We balance a detector arm with a stack of steel inside its column. The stack should weigh about 42 kg and travels 1,500 mm. This is the inner plate: three alike, and a fourth plate at the back that has M8 threads for the bolts. These four threads lie 110 mm to either side of the middle, 45 and 175 below the top.

The column gives 310 mm of width between the guide shoes, 100 of depth for the stack and some 400 of height. From the middle of the plate's top edge, two 2.5 mm ropes come down 33.5 and 54.5 to one side, into the second plate from the front. Each ends in a ferrule of up to 11 mm, and either must hold the whole stack alone. Four guide shoes screw to the plates' edges with M5, centred 30 and 190 below the top. They run in the column with 0.3 mm of play on either side. Nobody sees it. We need 1,200 a year.

Weight is the whole job, so the cheapest dense stock wins: S235 plate, plasma-cut. Plasma holds only about a millimetre, which would jam shoes that have 0.3 of play a side. So the plate is cut some 4 mm too wide, both side edges are milled to 310 +0/-0.3, and the stack is bolted up with them flush. All holes are drilled. Four plates of 20 mm make 80 of the 100 mm depth. Over the full 310 width, 42 kg then need 42 / (7.85e-6 x 310 x 80) = 216 mm of height, and I make it 220. One plate weighs 10.7 kg, which a fitter can lift alone.

Each rope enters the top edge through a 3 mm hole and ends in a 12 mm cross hole, 25 down. The ferrule lies in there and can't follow the rope up. Some 19 mm of steel stand above it, ample for the stack's 420 N.

The ropes pull 44 mm off the middle, which makes 18.5 N m. The shoes, 160 apart, hold that with about 116 N each.

Four 9 mm holes let the M8 bolts pass. All three plates get rope holes and edge threads, though not every plate uses them, so there is one piece to stock and no wrong order.

The model, in OpenSCAD:

```openscad
// Inner weight.

$fn = 96;
eps = 0.01;

PITCH = 0.8;  // M5, ISO 261, coarse
CLEARANCE = 9;  // M8, ISO 273, medium
STAND_DRUM_Y = -62;
// the ropes' diameter, half the distance between them, and how far to the side of its fixing on the drum above each one comes down here
STAND_ROPE = 2.5;
STAND_ROPE_GAP = 10.5;
STAND_ROPE_WALK = 18;
WEIGHT = [310, 220, 20];  // width, height, thickness
WEIGHT_BOLTS = [for (y = [-110, 110], z = [-45, -175]) [y, z]];
SHOE_Z = [-30, -190];

// A hole along x, through the whole plate.
module cross_hole(y, z, d) {
    translate([-eps, y, z])
        rotate([0, 90, 0])
            cylinder(d = d, h = WEIGHT[2] + 2 * eps);
}

// A blind threaded hole up along z. The thread is drawn plain; under it the core hole runs on and ends in the drill's point.
module tap(d, pitch, depth) {
    core = (d - pitch) / 2;
    run = depth + 2.5 * pitch;
    rotate_extrude()
        polygon([
            [0, -eps], [d / 2, -eps], [d / 2, depth],
            [core, depth], [core, run], [0, run + 0.6 * core]
        ]);
}

// Its top lies on z = 0.
module weight_plate() {
    width = WEIGHT[0];
    height = WEIGHT[1];
    t = WEIGHT[2];
    difference() {
        rotate([90, 0, 90])
            linear_extrude(t)
                offset(r = 4) offset(delta = -4)
                    translate([-width / 2, -height])
                        square([width, height]);
        for (p = WEIGHT_BOLTS)
            cross_hole(p[0], p[1], CLEARANCE);
    }
}

difference() {
    weight_plate();

    // a rope comes down here, and its ferrule lies in the cross hole
    for (side = [-1, 1]) {
        y = STAND_DRUM_Y + side * STAND_ROPE_GAP + STAND_ROPE_WALK;
        translate([WEIGHT[2] / 2, y, -20])
            cylinder(d = STAND_ROPE + 0.5, h = 20 + eps);
        cross_hole(y, -25, 12);
    }

    for (side = [-1, 1], z = SHOE_Z)
        translate([WEIGHT[2] / 2, side * WEIGHT[0] / 2, z])
            rotate([side * 90, 0, 0])
                tap(5, PITCH, 12);
}
```
